- Holds a drone's landing sensor low on one leg, level and looking straight down.
- The leg is an 18 mm tube leaning 20° from upright, with no hole at this height.
- The sensor is 38 mm across, 20 mm high and weighs 30 g. Its flat back has two M3 threads 20 mm apart, on a line square to the leg's plane of lean, and a lead with a USB plug, 12 x 6.4 mm with its corners rounded to 2 mm, at the centre.
- Its axis stands 32 mm from the leg's axis, measured level, on the side toward the aircraft's middle.
- Fitters may want to shift its height.
- Outdoors, with splashes from the roof; 100 a year.

The 20° between leg and sensor is built into the piece, so the sensor is level once the neck points inward in the leg's plane of lean. That makes an awkward shape to machine and an easy one to print, in PA12 powder.

A 30 g sensor weighs 0.3 N, so a friction clamp is enough and the height stays adjustable. The collar can also turn on the round leg, and each degree tilts the sensor by a third of a degree, so the fitter checks the shelf with a small level, the aircraft standing on level ground, before tightening the screw. The collar is 24 mm long with 3 mm walls, a 1.5 mm slit and ears for one M3 screw.

The shelf leaves it on a neck 16 mm wide and ends in a disc 34 mm across, smaller than the sensor, so it doesn't stick out past it. It is 4 mm thick. The sensor hangs from its underside on two M3 screws put in from above, through 3.4 mm holes. Between them a 14 x 8 mm slot passes the plug, so the lead needn't be cut.

The model, in CadQuery:

```python
"""Sensor bracket."""

import cadquery as cq

CLEAR = {3: 3.4, 4: 4.5, 6: 6.6}  # clearance holes
LEAD_IN = 0.5
PLUG_HOLE = (14, 8)
LEG_LEAN = 20
LEG_D = 18
SLIT = 1.5
CLAMP_L = 24
EAR_W = 10
SENSOR_D = 38
SENSOR_REACH = 32
SENSOR_PITCH = 20


def pinch_collar(d, length):
    """A slit collar along Z for a tube of diameter d, with ears at +Y for an M3 screw."""
    ears = (
        cq.Workplane("YZ")
        .center(d / 2 + 4, 0)
        .slot2D(6 + 9, 9)
        .moveTo(3, 0)
        .circle(CLEAR[3] / 2)
        .extrude(EAR_W / 2, both=True)
    )
    slit = cq.Workplane("XY").box(SLIT, 2 * d, length).translate((0, d, 0))
    return (
        cq.Workplane("XY")
        .cylinder(length, d / 2 + 3)
        .union(ears)
        .cut(slit)
    )


def collar_bore(d, length):
    r, z = d / 2, length / 2
    return (
        cq.Workplane("XZ")
        .polyline([
            (0, -z - 9),
            (r + LEAD_IN, -z - 9),
            (r + LEAD_IN, -z),
            (r, LEAD_IN - z),
            (r, z - LEAD_IN),
            (r + LEAD_IN, z),
            (r + LEAD_IN, z + 9),
            (0, z + 9),
        ])
        .close()
        .revolve(360, (0, 0, 0), (0, 1, 0))
    )


def make_sensor_bracket():
    """Z runs up the leg; the level shelf carries the landing sensor."""
    shelf = (
        cq.Workplane("XY")
        .center(0, -SENSOR_REACH)
        .circle(SENSOR_D / 2 - 2)
        .extrude(4)
        .moveTo(0, SENSOR_REACH / 2)
        .rect(16, SENSOR_REACH)
        .extrude(4)
        .moveTo(0, 0)
        .slot2D(*PLUG_HOLE, 90)
        .cutThruAll()
        .pushPoints([(-SENSOR_PITCH / 2, 0), (SENSOR_PITCH / 2, 0)])
        .circle(CLEAR[3] / 2)
        .cutThruAll()
        .rotate((0, 0, 0), (1, 0, 0), -LEG_LEAN)
    )
    return (
        pinch_collar(LEG_D, CLAMP_L)
        .union(shelf)
        .cut(collar_bore(LEG_D, CLAMP_L))
    )


result = make_sensor_bracket()
```
